Link between shoulder and elbow of a hand-moved surgical arm. Distances are from the shoulder's axis.

- Lower end: swivel seam at 60 mm, light rim Ø80 to 60.6 mm. The swivel's hub has a Ø75.15 flange at 81.5 to 86.5 mm, with six M3 screws on Ø69 pointing up the link, then a Ø60.4 body to 107.7 mm. A Ø48 cable reel ends at 123.7 mm.
- Upper end: elbow axis at 300 mm. Its Ø58 neck ends at 247 mm in a Ø49.95 × 16 spigot with six radial M3 threads at 242 mm. Electronics, Ø42 × 79, hang from the spigot.
- Three grip cushions, 106 × 23 mm with round ends, evenly round the link, from 131 to 237 mm. Each lies on a flat foil 26.1 mm from the axis and has a lead to the inside.
- Loads: 46 N m bending, 25 N m twist.
- Under a drape. 150 a year.

The two ends set two diameters. The hub's flange needs a Ø75.2 mouth, so the root is Ø80 with a 2.4 mm wall; the elbow's neck is Ø58, and the tube runs at that size with a 49 mm bore. A cone joins them, blended by 15 mm radii so that the drape slides. Inside, the wide bore runs on to 115 mm and then tapers, which leaves room for the reel.

The hub's flange lands on a shoulder with six M3 threads. At 25 N m each carries 25 / (6 × 0.0345) = 121 N sideways.

The grip recesses are the thin places: 1.6 mm at mid-width, and 1.1 mm over the last 7 mm, where the spigot backs nearly all of it. With all three cut, about 7,400 mm³ of section modulus remains, so 46 N m gives 6 MPa.

It is turned from 6061 tube, which suits a long hollow round part, then the recesses are milled and the outside painted.

CAD program (OpenSCAD, mm):

```openscad
// Upper arm.

$fn = 96;
eps = 0.01;

UPPER_LENGTH = 300;
LEAD = 0.4;
LIGHT_WIDTH = 1.2;
SEAM_GAP = 0.4;
SINK = 0.3;  // countersunk heads lie this far under a round skin

// The swivel's frame size; z runs from the seam toward the bearings
BEARING_WIDTH = 7;
SHIM = 0.5;
brake_length = 19.5;
flange_top = 2;
span = 12.2;  // between the swivel's bearings
washer = 3;
nut_height = 4;
hub_r = 30.2;
hub_flange_r = 37.6;
hub_flange = 5;
hub_screw = 3;
hub_screw_pitch = 0.5;
hub_screw_r = 34.5;
hub_face = flange_top + brake_length;
hub_end = hub_face + 2 * BEARING_WIDTH + span;
shaft_end = hub_end + SHIM + washer + nut_height;
tube_r = hub_r + 0.4;  // of the bore round the hub

// The hinge that goes into the tube's end
neck_r = 29;
neck = 53;  // from the axis to the tube's end
spigot = 50;  // diameter
spigot_length = 16;
neck_screw = 3;
neck_screw_clear = 3.4;
TUBE_SCREW_DROP = 5;

seam = 60;  // from the hinge's axis to the swivel's light ring
yoke_r = 40;
UPPER_ROOT = 45;
UPPER_CONE = 70;
TUBE_BLEND = 15;
LARGE_BORE = 49;

// Pads, from the hinge below
PAD_ANGLES = [90, 210, 330];
pad_start = 131;
pad_end = 237;
pad_width = 23;
pad_floor = 26.1;
pad_lead = pad_end - 9;

top = UPPER_LENGTH - neck;
free = seam + shaft_end;
shoulder = seam + hub_face + hub_flange;
start = seam + LIGHT_WIDTH / 2 + SEAM_GAP;

function unit(v) = v / norm(v);
function xy(p) = [p[0], p[1]];

function chamfered(p, u, v, size) = [p + size * u, p + size * v];

function filleted(p, u, v, r, steps = 16) =
    let (half = acos(u * v) / 2,
         centre = p + unit(u + v) * r / sin(half),
         from = p + u * r / tan(half) - centre,
         sweep = (180 - 2 * half) * sign(cross(u, v)) * -1,
         a = atan2(from[1], from[0]))
    [for (i = [0:steps]) centre + r * [cos(a + sweep * i / steps), sin(a + sweep * i / steps)]];

// A closed outline. A third number breaks that corner: positive a chamfer, negative a radius.
function outline(points) =
    let (n = len(points))
    [for (i = [0:n - 1])
        let (p = xy(points[i]),
             u = unit(xy(points[(i + n - 1) % n]) - p),
             v = unit(xy(points[(i + 1) % n]) - p),
             size = len(points[i]) == 3 ? points[i][2] : 0)
        each size > 0 ? chamfered(p, u, v, size)
           : size < 0 ? filleted(p, u, v, -size)
           : [p]];

// A blind thread, drilled two pitches deeper
module tap(m, pitch, depth) {
    core = m - pitch;
    bottom = depth + 2 * pitch;
    rotate_extrude()
        polygon([[0, eps], [m / 2, eps], [m / 2, -depth], [core / 2, -depth],
                 [core / 2, -bottom], [0, -bottom - 0.3 * core]]);
}

module countersink(m, clear, depth, sunk = SINK) {
    mouth = 1.12 * m + sunk;
    rotate_extrude()
        polygon([[0, 1], [mouth, 1], [mouth, 0], [clear / 2, clear / 2 - mouth],
                 [clear / 2, -depth], [0, -depth]]);
}

module hub_holes() {
    for (a = [0:60:300])
        rotate([0, 0, a]) translate([hub_screw_r, 0, shoulder]) rotate([180, 0, 0])
            tap(hub_screw, hub_screw_pitch, 6);
}

module pad_recesses() {
    width = pad_width + 0.3;
    for (a = PAD_ANGLES)
        rotate([0, 0, a]) {
            hull()
                for (z = [pad_start - 0.15 + width / 2, pad_end + 0.15 - width / 2])
                    translate([pad_floor, 0, z]) rotate([0, 90, 0])
                        cylinder(d = width, h = 6);
            translate([pad_floor - 4, 0, pad_lead]) rotate([0, 90, 0])
                cylinder(d = 3.4, h = 4 + eps);
        }
}

module neck_screws() {
    for (a = [0:60:300])
        rotate([0, 0, a]) translate([neck_r, 0, top - TUBE_SCREW_DROP]) rotate([0, 90, 0])
            countersink(neck_screw, neck_screw_clear, 6);
}

module link_tube() {
    difference() {
        rotate_extrude($fn = 192)
            polygon(outline([
                [yoke_r, start, 0.2],
                [yoke_r, seam + UPPER_ROOT, -TUBE_BLEND],
                [neck_r, seam + UPPER_CONE, -TUBE_BLEND],
                // where the hinge's spigot goes in
                [neck_r, top, 0.2],
                [spigot / 2, top, LEAD],
                [spigot / 2, top - spigot_length - 1],
                [LARGE_BORE / 2, top - spigot_length - 1.5],
                [LARGE_BORE / 2, free + 2 * (tube_r - LARGE_BORE / 2)],
                [tube_r, free],
                // where the swivel's hub goes in
                [tube_r, shoulder, LEAD],
                [hub_flange_r, shoulder],
                [hub_flange_r, start, LEAD]
            ]));
        hub_holes();
        pad_recesses();
        neck_screws();
    }
}

link_tube();
```
